- Window for the red lamp under each rotor pod of a small quadcopter; it also holds the lamp.
- Datum: centre of the opening, on the pod's inner ledge; x outward along the arm, z up.
- Opening: a slot with round ends, 8 mm across the arm and 5 mm along it at z 0, narrowing 0.6° a side downward. The ledge round it is about 1 mm wide. Two things rise from it and limit what may lie there: the tower of the rotor's bush, whose near side is at x −3.3, and two pads of the guard's sockets, which begin at x 2.7 and 1.3 mm to each side of the centreline.
- Pod's outer surface on the centreline, as (x, z): (3.9, −1.5), (0.5, −5.5), (−4.8, −9.5).
- Lamp: 3 mm, round-ended, pointing down, 5.2 mm long including a 3.8 mm flange 1 mm thick.
- Sees landing dust and knocks, no steady load.
- Yearly need: 400,000.

Light has to leave through a sloping, curved wall, so the lens is a clear polycarbonate plug whose lower end follows the pod's surface and stands about 0.4 mm proud of it. PC takes the knocks of landing.

The plug is 0.04 mm smaller all round than its opening and has the same taper, so it drops in from inside and centres itself. A 1 mm flange, 8.6 x 5.6 mm, rests on the ledge and stops it from falling through; glue keeps knocks from below from pushing it up into the pod. The flange is set 0.3 mm toward the rotor, which leaves 0.24 mm to the bush's tower and as much to the guard's pads. It therefore overlaps the ledge by 0.6 mm on the rotor's side and 0.3 mm at the two ends, and not at all on the outer side.

A 3.1 mm socket with a round end takes the lamp, whose flange sits on top of the lens. The socket leaves 0.2 mm beyond the lamp's tip, so the flange sets the depth. It is open upward, and the mould's core forms it.

The part in CadQuery (millimetres):

```python
"""Foot lens, drawn in its place on the arm: the centre of the opening, on the ledge, is at x 49.4, y 0, z 20.5."""

import math
import cadquery as cq

WALL = 1.0
RIB_DRAFT = 0.6
SEAM = 26.5
POD_R = 12.7
BOWL = [(SEAM, 43, POD_R), (23.5, 43, 12.3), (19, 42.2, 11.1), (15, 40.6, 9.3), (11, 38, 6.6), (6.5, 34.7, 3.2)]  # z, centre, radius
LENS_X, LENS_W, LENS_L, LENS_TOP = 49.4, 5, 8, 20.5
LED_D = 3
LED_L = 5.2


def sin(a):
    return math.sin(math.radians(a))


def cos(a):
    return math.cos(math.radians(a))


def tan(a):
    return math.tan(math.radians(a))


def polar(r, a, x=0, y=0):
    return x + r * cos(a), y + r * sin(a)


def turned_dome(at, d, root, tip):
    """An upright pin with a half-round end."""
    r, way = d / 2, math.copysign(1, tip - root)
    spring = tip - way * r
    return (
        cq.Workplane("XZ")
        .moveTo(0, tip)
        .lineTo(0, root)
        .lineTo(r, root)
        .lineTo(r, spring)
        .threePointArc(polar(r, 45 * way, 0, spring), (0, tip))
        .close()
        .revolve(360, (0, 0, 0), (0, 1, 0))
        .translate((*at, 0))
    )


LENS_AT = (LENS_X, 0)


def bowl(inset=0.0):
    rings = [
        cq.Workplane(cq.Plane((x, 0, z + inset * (0.6 if k else 1)), (-1, 0, 0), (0, 0, 1)))
        .circle(r - inset * 0.98)
        .val()
        for k, (z, x, r) in enumerate(BOWL)
    ]
    return cq.Workplane(obj=cq.Solid.makeLoft(rings))


def lens_plug(grow, root, tip):
    """The foot lens's outline, which narrows downward."""
    g0, g1 = [grow - (LENS_TOP - z) * tan(RIB_DRAFT) for z in (root, tip)]
    return (
        cq.Workplane("XY", origin=(*LENS_AT, root))
        .slot2D(LENS_L + 2 * g0, LENS_W + 2 * g0, 90)
        .workplane(offset=tip - root)
        .slot2D(LENS_L + 2 * g1, LENS_W + 2 * g1, 90)
        .loft(ruled=True)
    )


LAMP_Z = LENS_TOP + WALL


def make_foot_lens():
    return (
        lens_plug(-0.04, 8, LENS_TOP)
        .intersect(bowl(-0.4))
        .union(lens_plug(0.3, LENS_TOP, LAMP_Z).translate((-0.3, 0, 0)))
        .cut(turned_dome(LENS_AT, LED_D + 0.1, LAMP_Z, LAMP_Z - LED_L + 0.8))
    )


result = make_foot_lens()
```
